A passive claw grips sample vials by the neck. One finger is fixed; this part is the other, hinged and shut by a spring.

Datum: the middle of the hinge pin; x right, y forward, z up.
- Pin: 2 mm, along x, held in two lugs 6.4 mm apart.
- Spring: 3 mm bore, pushes forward with 6.4 N at z = 8.5, on a seat at y = 3.2.
- Shut stop: a pad on the fixed finger, y = 3.2, z = -9.
- Vial neck: 8.2 mm, upright, centre at x = -7.1, y = -2.2, gripped from z = -38.3 to -41.2. It enters sideways, from the left, pushed 0.5 mm forward by the fixed finger, and must snap in. The vial's cap is up to 12 mm across.
- The next vial's surface is 9 mm in front of the neck's centre.
- A 3 × 2 mm magnet faces a sensor at z = -20.
- The gripper's cap encloses the jaw above z = -24: the inside of its left wall is at x = -6.1, and that of its front wall, which begins at z = -11, at y = 7.8.
- A snag may push the tip rearward with 18 N.
- 3,000 a year.

This is a long lever with a hook at its end. The spring's 6.4 N at 8.5 mm becomes about 1.4 N at the neck, 40 mm down.

The grip is a hollow of the neck's radius behind a 0.5 mm lip, with a 25° ramp in front that lets the neck push the jaw open. Passing the lip opens it by about 1.6 mm. The next vial is close, so I thin the back of the tip by 1.7 mm. It then lies 6.7 mm from the neck's centre and opens to 8.3, leaving about 0.7 mm.

A rib inside gives that thin end a depth of 4 mm again, hollowed round the vial's cap. Above it the jaw is a plate 3 mm thick and 8.7 mm wide. A snag of 18 N, 31 mm below the stop, puts about 43 MPa there, so I use PBT-GF30, with a strength near 130 MPa.

It is moulded in one piece with its knuckle, spring stud and magnet pocket. The pin's 2.03 mm bore is drilled afterwards.

The model, in CadQuery:

```python
"""Jaw. The middle of the hinge pin lies at (-13.9, 95.5, 180); the axes point as in the brief."""

import math
import cadquery as cq

CAP_REAR = 84
CAP_FRONT = 105
CAP_CHEEK_Z = 155.5
JAW_Y = 98.7
JAW_T = 3
FINGER_RELIEF, RELIEF_Z, LEAD_IN = 1.7, 149.5, 0.8  # the fingers' ends are thinned and bevelled, to slip between the caps of a full row
SPLINT_H, SPLINT_TOP, VIAL_ROOM = 2.7, 168, 12.8  # a rib inside each finger stiffens its thin end, and is hollowed round the vial's cap
CLAW_X, CLAW_Y, CLAW_Z0, CLAW_Z1, CLAW_TIP, CLAW_HEEL, NECK_R = -21, 93.3, 137.3, 141.8, -24.5, -13.2, 4.1  # holds a vial's neck of 8.2
GRIP_H, GRIP_LIP, GRIP_RAMP, GRIP_BEVEL, JAW_SHUT = 2.9, 0.5, 25, 1.2, 0.6
JAW_X0, JAW_X1, JAW_TOP = -19.6, -10.9, 191.2
FINGER = [(JAW_X0, CAP_CHEEK_Z), (-17.4, CAP_CHEEK_Z), (-17.3, 148), (-18.6, CLAW_Z1), (CLAW_TIP, CLAW_Z1), (CLAW_TIP + 0.7, CLAW_Z0), (CLAW_HEEL - LEAD_IN, CLAW_Z0),
          (CLAW_HEEL, CLAW_Z0 + 2 * LEAD_IN), (JAW_X1, 168.6)]
SPUR = [(-17.4, 153.8), (-19.2, 153.8), (-19.2, 152.4), (-17.4, 152.4)]
PIVOT_X = -13.9
PIVOT_Y = 95.5
PIVOT_Z = 180
KNUCKLE_W = 6
PIVOT_L = 12
JAW_BORE = 2.03
SPRING_Z = 188.5
HALL_Z = 160


def tan(degrees):
    return math.tan(math.radians(degrees))


def level(z):
    return cq.Workplane("XY", origin=(0, 0, z))


def across(y):
    """The upright plane at y, drawn in x and z; it faces -y."""
    return cq.Workplane("XZ", origin=(0, y, 0))


def claw_pad(back, way, shut):
    """A jaw's grip, rising from y = back: a ramp, a lip, and a hollow for the vial's neck; its nose is bevelled underneath. way is 1 for the rear jaw."""
    centre, top, nose = CLAW_Y + way * shut, CLAW_Z1 - 0.1, CLAW_TIP + 0.15
    lip, crest = centre - way * (NECK_R - GRIP_LIP), CLAW_X - math.sqrt(NECK_R**2 - (NECK_R - GRIP_LIP)**2) - 0.1
    pad = (
        level(top)
        .polyline([(nose, back), (nose, lip - way * (crest - nose) * tan(GRIP_RAMP)), (crest, lip), (-17.2, lip), (-14.2, back)])
        .close()
        .extrude(-GRIP_H)
    )
    neck = level(CLAW_Z0).center(CLAW_X, centre).circle(NECK_R).extrude(6)
    bevel = (
        across(CAP_FRONT)
        .polyline([(nose, top - 0.6), (nose, top - GRIP_H), (nose + GRIP_BEVEL, top - GRIP_H)])
        .close()
        .extrude(CAP_FRONT - CAP_REAR)
    )
    return pad.cut(neck).cut(bevel)


def finger_relief(back, way):
    """What is taken off the back of a finger's end; way is 1 for the rear jaw."""
    thin = back + way * FINGER_RELIEF
    edge = thin + way * LEAD_IN
    profile = [(back - way, 50), (edge, 50), (edge, CLAW_Z0), (thin, CLAW_Z0 + 2 * LEAD_IN), (thin, RELIEF_Z), (back, CAP_CHEEK_Z), (back - way, CAP_CHEEK_Z)]
    return cq.Workplane("YZ", origin=(-100, 0, 0)).polyline(profile).close().extrude(200)


def finger_rib(back, way, shut):
    """It rises from y = back, and runs out above the thinned end; way is 1 for the rear jaw."""
    low, crest = CLAW_Z1 - 0.1 - GRIP_H, back + way * SPLINT_H
    rib = across(back).polyline([FINGER[0], *FINGER[4:]]).close().extrude(-way * SPLINT_H, taper=3)
    # the hollow side of the finger, widest at the rib's crest
    notch = (
        across(crest)
        .polyline([(2 * CLAW_TIP, CAP_CHEEK_Z), *FINGER[1:4], (2 * CLAW_TIP, CLAW_Z1)])
        .close()
        .offset2D(SPLINT_H * tan(3), "intersection")
        .extrude(way * SPLINT_H, taper=3)
    )
    run_out = (
        cq.Workplane("YZ")
        .polyline([(back, low), (crest, low), (crest, RELIEF_Z), (back, SPLINT_TOP)])
        .close()
        .extrude(2 * CLAW_TIP)
    )
    vial = level(CLAW_Z0).center(CLAW_X, CLAW_Y + way * shut).circle(VIAL_ROOM / 2).extrude(SPLINT_TOP - CLAW_Z0)
    return rib.cut(notch).intersect(run_out).cut(vial)


def jaw_moulding():
    plate = (
        across(JAW_Y)
        .polyline([*FINGER[:2], *SPUR, *FINGER[2:], (JAW_X1, JAW_TOP), (JAW_X0, JAW_TOP)])
        .close()
        .extrude(-JAW_T)
    )
    knuckle = across(JAW_Y).center(PIVOT_X, PIVOT_Z).rect(KNUCKLE_W, 6).extrude(JAW_Y - PIVOT_Y + 3, taper=0.6)
    spring_peg = cq.Solid.makeCone(2.7 / 2, 2.7 / 2 - 2 * tan(3), 2, cq.Vector(PIVOT_X, JAW_Y, SPRING_Z), cq.Vector(0, -1, 0))
    magnet = across(JAW_Y + 2).center(PIVOT_X, HALL_Z).circle(3.15 / 2).extrude(2 + SPLINT_H)  # for the magnet
    return (
        plate
        .cut(finger_relief(JAW_Y + JAW_T, -1))
        .union(claw_pad(JAW_Y, -1, JAW_SHUT))
        .union(finger_rib(JAW_Y, -1, JAW_SHUT))
        .union(knuckle)
        .union(cq.Workplane(obj=spring_peg))
        .cut(magnet)
    )


pivot_bore = cq.Workplane("YZ", origin=(JAW_X0 - 1, PIVOT_Y, PIVOT_Z)).circle(JAW_BORE / 2).extrude(PIVOT_L)

result = jaw_moulding().cut(pivot_bore)
```
